- Turns a servo's horn through ±90°. Heights in mm from the underside of its teeth.
- Horn: 25-tooth spline, 5.9 across, shaft tip at 13.9, M3 screw.
- Bearings: 4 × 7 × 2 inside the gear, from 0 to 2, its outer ring turning; 6 × 10 × 2.5 from 6.85 to 9.35, its inner ring turning. End float 0.2.
- Driver: 10 teeth, module 0.5, 20°, shift +0.55, centres 8.6, teeth from 1.3 to 4.5. Ratio 2.4:1. Above it, on the same axis, a wheel 10.4 across from 4.5 to 6.1.
- Side walls 12.9 apart.
- Fixed stops at ±100° from the side away from the driver, from radius 5.3 outward and 4.4 upward, faces leaning 5°.
- A sensor coupler 2.9 wide, 4 long and 1.5 high enters from below.
- Load 0.33 N·m; 50,000 a year.

Teeth, stop, spline and coupler slot all have to turn as one. At this volume a press forms them together in sintered steel. Turning and grinding then finish the ends and bearing fits, with the whole gear hardened in between. Resin then seals the pores, and nickel plating protects it.

The wheel has 24 teeth and is 12.6 mm across, close to what the walls allow, which keeps the tooth force down to 0.33 N·m / 6 mm = 55 N. Above it the shank is 6.5 mm, 0.15 mm clear of the wheel that passes beside it.

The stop lug is 2 mm wide and 2.4 mm high, and its sides lean 5° to meet the stops flat. The two tooth gaps beneath it never mesh, so they stay solid and back it up.

The M3 thread leaves a 1.2 mm wall under the spline, at about 12 MPa in torsion. The ground fits slip by 0.02 mm before plating, a 5.98 mm journal and a 7.02 mm seat. Nickel of 5 µm a side adds 0.01 mm to the journal and takes as much from the seat, which leaves 0.01 mm of slip; ground to 5.99 mm and 7.01 mm, they would have none. The coupler's slot is 3 mm wide and stops at 3.8 mm, below the shank.

The part in build123d (millimetres):

```python
"""Output gear."""

from collections import namedtuple
from math import acos, cos, pi, radians, sin, tan
from build123d import *

LEAD_IN = 0.3
RELIEF = 0.2
Teeth = namedtuple("Teeth", "module count shift topped backlash", defaults=[0.0, 0.015])
PRESSURE_ANGLE, ROOT_FILLET = 20, 0.3
OUTPUT_TEETH = Teeth(0.5, 24, -0.34, 0.06)
BREAK = 0.1  # chamfer on turned edges
OUTPUT_FLOAT = 0.2
SPIGOT_Z = 18.7
Bearing = namedtuple("Bearing", "bore outside width race")
UPPER = Bearing(6.0, 10.0, 2.5, 7.4)  # MR106
LOWER = Bearing(4.0, 7.0, 2.0, 5.2)  # MR74
LOWER_RELIEF_D = 6.0
UPPER_Z = 25.55
POCKET_TOP = UPPER_Z + UPPER.width
SLIP = 0.02  # of the ground journal and seat, before plating; 0.005 of nickel a side takes half of it
JOURNAL_D, SEAT_D = UPPER.bore - SLIP, LOWER.outside + SLIP
SPLINE_COUNT, SPLINE_D, SPLINE_ROOT_D, SPLINE_LAND, SPLINE_FLOOR = 25, 5.9, 5.4, 0.2, 0.12  # 25T servo horn spline
TIP_Z, SPLINE_L, SPLINE_TIP_R = 32.6, 4.2, 0.9
OUTPUT_L = TIP_Z - SPIGOT_Z
OUTPUT_FACE, SHANK_D, SHANK_R = 4.0, 6.5, 0.2  # the shank clears the wheel above the driver and ends in the upper bearing's shoulder
SHANK_TOP, JOURNAL_TOP, SPLINE_FOOT = UPPER_Z - OUTPUT_FLOAT - SPIGOT_Z, POCKET_TOP - SPIGOT_Z, OUTPUT_L - SPLINE_L
HORN_THREAD, HORN_PITCH, HORN_DEPTH, HORN_DRILL_DEPTH = 3.0, 0.5, 5.0, 6.2  # M3 horn screw
LUG_W, LUG_H, PUNCH_DRAFT = 2.0, 2.4, 5  # the stop lug on the wheel
SLOT_L, SLOT_W, SLOT_TOP = 5.4, 3.0, 3.8  # drives the coupler
UP = (0, 0, 1)
BASE = (Align.CENTER, Align.CENTER, Align.MIN)
HANG = (Align.CENTER, Align.CENTER, Align.MAX)


def tip_d(t):
    return t.module * (t.count + 2 + 2 * t.shift) - t.topped


def root_d(t):
    return t.module * (t.count - 2.5 + 2 * t.shift)


def half_pitch(t):
    return 180 / t.count


def side_view(points):
    """A closed outline of (x, z) points."""
    with BuildSketch(Plane.XZ) as view:
        with BuildLine():
            Polyline(*points, close=True)
        make_face()
    return view.sketch


def gaps(t, closed=0):
    """The tooth gaps of a gear with a tooth on +x; closed: so many are left out on each side of that tooth."""
    alpha, pitch_r = radians(PRESSURE_ANGLE), t.module * t.count / 2
    base_r, root_r, end_r = pitch_r * cos(alpha), root_d(t) / 2, tip_d(t) / 2 + 0.01
    width = t.module * (pi / 2 - 2 * t.shift * tan(alpha)) + t.backlash

    def on_flank(r, side):
        phi = acos(min(base_r / r, 1))
        angle = width / (2 * pitch_r) - tan(alpha) + alpha + tan(phi) - phi
        return (r * cos(angle), side * r * sin(angle))

    with BuildSketch() as gap:
        with BuildLine():
            for side in (-1, 1):
                flank = [on_flank(base_r + (end_r - base_r) * (k / 4) ** 1.5, side) for k in range(5)]
                Line(on_flank(root_r, side), flank[0])
                Spline(*flank)
                Line(flank[-1], (end_r + t.module, 0))
            ThreePointArc(on_flank(root_r, -1), (root_r, 0), on_flank(root_r, 1))
        make_face()
        fillet(gap.vertices().sort_by(Axis.X)[:2], ROOT_FILLET * t.module)
    count = t.count - 2 * closed
    with BuildSketch() as pattern:
        with PolarLocations(0, count, (1 + 2 * closed) * half_pitch(t), 2 * count * half_pitch(t)):
            add(gap.sketch)
    return pattern.sketch


def serration():
    """The corners of the horn spline's section."""
    step, land, floor = 2 * pi / SPLINE_COUNT, SPLINE_LAND / SPLINE_D, SPLINE_FLOOR / SPLINE_ROOT_D
    tooth = [(SPLINE_D, -land), (SPLINE_D, land), (SPLINE_ROOT_D, step / 2 - floor), (SPLINE_ROOT_D, step / 2 + floor)]
    return [(d / 2 * cos(k * step + angle), d / 2 * sin(k * step + angle)) for k in range(SPLINE_COUNT) for d, angle in tooth]


def output_wheel():
    """The output gear's wheel, shank and stop lug. The teeth under the lug never mesh and are left solid."""
    tip, lug_top = tip_d(OUTPUT_TEETH) / 2, OUTPUT_FACE + LUG_H
    with BuildPart() as lug:
        with BuildSketch(Plane.YZ):
            with Locations((0, OUTPUT_FACE)):
                Trapezoid(LUG_W, LUG_H, 90 - PUNCH_DRAFT, align=(Align.CENTER, Align.MIN))
        extrude(amount=tip)
        Cylinder(tip, lug_top, align=BASE, mode=Mode.INTERSECT)
    with BuildPart() as wheel:
        Cylinder(tip, OUTPUT_FACE, align=BASE)
        Cylinder(SHANK_D / 2, SHANK_TOP, align=BASE)
        fillet(wheel.edges().filter_by(GeomType.CIRCLE).filter_by(lambda e: abs(e.radius - SHANK_D / 2) < 1e-6).sort_by(Axis.Z)[0], SHANK_R)
        extrude(gaps(OUTPUT_TEETH, closed=1), OUTPUT_FACE, dir=UP, mode=Mode.SUBTRACT)
        add(lug.part)
    return wheel.part


journal, spline, seat = JOURNAL_D / 2, SPLINE_D / 2 + 0.01, SEAT_D / 2
wheel = output_wheel()
with BuildPart() as gear:
    revolve(side_view([(0, SHANK_TOP), (journal, SHANK_TOP), (journal, JOURNAL_TOP), (spline, JOURNAL_TOP + LEAD_IN),  # journal for MR106
                       (spline, OUTPUT_L), (0, OUTPUT_L)]), Axis.Z)
    fillet(gear.faces().sort_by(Axis.Z)[-1].edges(), SPLINE_TIP_R)
    with BuildSketch(Plane.XY.offset(SPLINE_FOOT)):
        Circle(SHANK_D / 2)
        Polygon(*serration(), align=None, mode=Mode.SUBTRACT)
    extrude(amount=SPLINE_L, mode=Mode.SUBTRACT)
    add(wheel)
    revolve(side_view([(0, 0), (seat + LEAD_IN, 0), (seat, LEAD_IN), (seat, LOWER.width), (LOWER_RELIEF_D / 2, LOWER.width),  # seat for MR74
                       (LOWER_RELIEF_D / 2, LOWER.width + RELIEF), (0, LOWER.width + RELIEF)]), Axis.Z, mode=Mode.SUBTRACT)
    with BuildSketch():
        SlotOverall(SLOT_L, SLOT_W)
    extrude(amount=SLOT_TOP, mode=Mode.SUBTRACT)
    core = (HORN_THREAD - HORN_PITCH) / 2
    with Locations((0, 0, OUTPUT_L)):
        CounterSinkHole(HORN_THREAD / 2, HORN_THREAD / 2 + BREAK, HORN_DEPTH, counter_sink_angle=90)
        Cylinder(core, HORN_DRILL_DEPTH, align=HANG, mode=Mode.SUBTRACT)
    with Locations((0, 0, OUTPUT_L - HORN_DRILL_DEPTH)):
        Cone(0, core, core * tan(radians(20)), align=HANG, mode=Mode.SUBTRACT)

result = gear.part
```
